Two upright webs form the spine of a rail shunter's frame and carry the drawbar's pivot; we need 80 a year. Measured from the floor plate's top and the middle of the bay, each web meets bulkheads 520 mm to either side, a top plate 630 mm up, and a 260 mm long pivot shelf at 520 to 540 mm. The pair takes a 17.5 kN pull along the track, 802 mm up. Outside, 60 mm wide brackets join it 220 mm either side of the middle, 447 mm up, and the battery plug's stay, 8 mm thick, joins it 158 mm off the middle, on the side away from the earth screw, 387 to 427 mm up. Battery cables cross within 115 mm of the middle, 260 to 445 mm up, and control leads within 60 mm of two points 380 mm either side, 367 mm up. A hand must reach through the middle, rain must not collect beside the web, and one M6 earth screw sits 222 mm off the middle, 582 mm up.

Each web takes half the pull, 8.75 kN, in its own plane. That suits one flat plate, 1,040 × 630 mm, laser cut in S355 and welded along all four edges; the openings then cost only cutting time.

A 260 × 220 mm window with 40 mm corners passes the battery cables and a hand. Two 140 mm ports take the control leads. Between window and port a strip 180 mm wide stays whole, and the outside brackets and the plug's stay land on it. If the two strips carry all the shear, each bends by 4.4 kN × 110 mm = 480 Nm, or about 7 MPa.

So strength doesn't set the thickness. At 12 mm the plate gives the M6 earth thread two diameters. Half-round notches of 15 mm radius in the lower edge, 460 mm either side of the middle, let water through along the floor.

The model, in build123d:

```python
"""Spine web, flat in xy; y is the height over the rail head, so the floor plate's top lies at y = 253."""

from build123d import *

SIDES = (-1, 1)


def both_ways(half):
    """An outline from its half at +x."""
    return [*half, *[(-x, y) for x, y in reversed(half) if x]]


BAY = 520
SILL, FLOOR_T = 218, 35
FLOOR_TOP = SILL + FLOOR_T
SPINE_TOP = 903
SPINE_T = 20
WEB_T = 12
WEB_WINDOW, WEB_PORT = (0, 610, 260, 220), (380, 620, 140)  # hand window and cable ports
WEB_DRAIN, EARTH_AT = (460, 30), (222, 835)


def rounded(points, radius):
    """A polygon with rounded corners; radius is one number, or one for each corner."""
    radii = radius if isinstance(radius, (list, tuple)) else [radius] * len(points)
    turn = sum(a[0] * b[1] - b[0] * a[1] for a, b in zip(points, [*points[1:], points[0]]))
    with BuildSketch() as outline:
        Polygon(*(points if turn > 0 else points[::-1]), align=None)
        for point, r in zip(points, radii):
            if r:
                fillet(outline.vertices().sort_by_distance((*point, 0))[0], r)
    return outline.sketch


def holes(points, d):
    """Round holes in the sketch that is being drawn."""
    for point in points:
        add(Face(Wire.make_circle(d / 2, Plane((*point, 0)))), mode=Mode.SUBTRACT)


with BuildPart() as web:
    with BuildSketch():
        add(rounded(both_ways([(BAY, FLOOR_TOP), (BAY, SPINE_TOP - SPINE_T)]), 0))
        with Locations(WEB_WINDOW[:2]):
            RectangleRounded(*WEB_WINDOW[2:], 40, mode=Mode.SUBTRACT)
        holes([(s * WEB_PORT[0], WEB_PORT[1]) for s in SIDES], WEB_PORT[2])
        holes([(s * WEB_DRAIN[0], FLOOR_TOP) for s in SIDES], WEB_DRAIN[1])
        holes([EARTH_AT], 6)
    extrude(amount=WEB_T / 2, both=True)

result = web.part
```
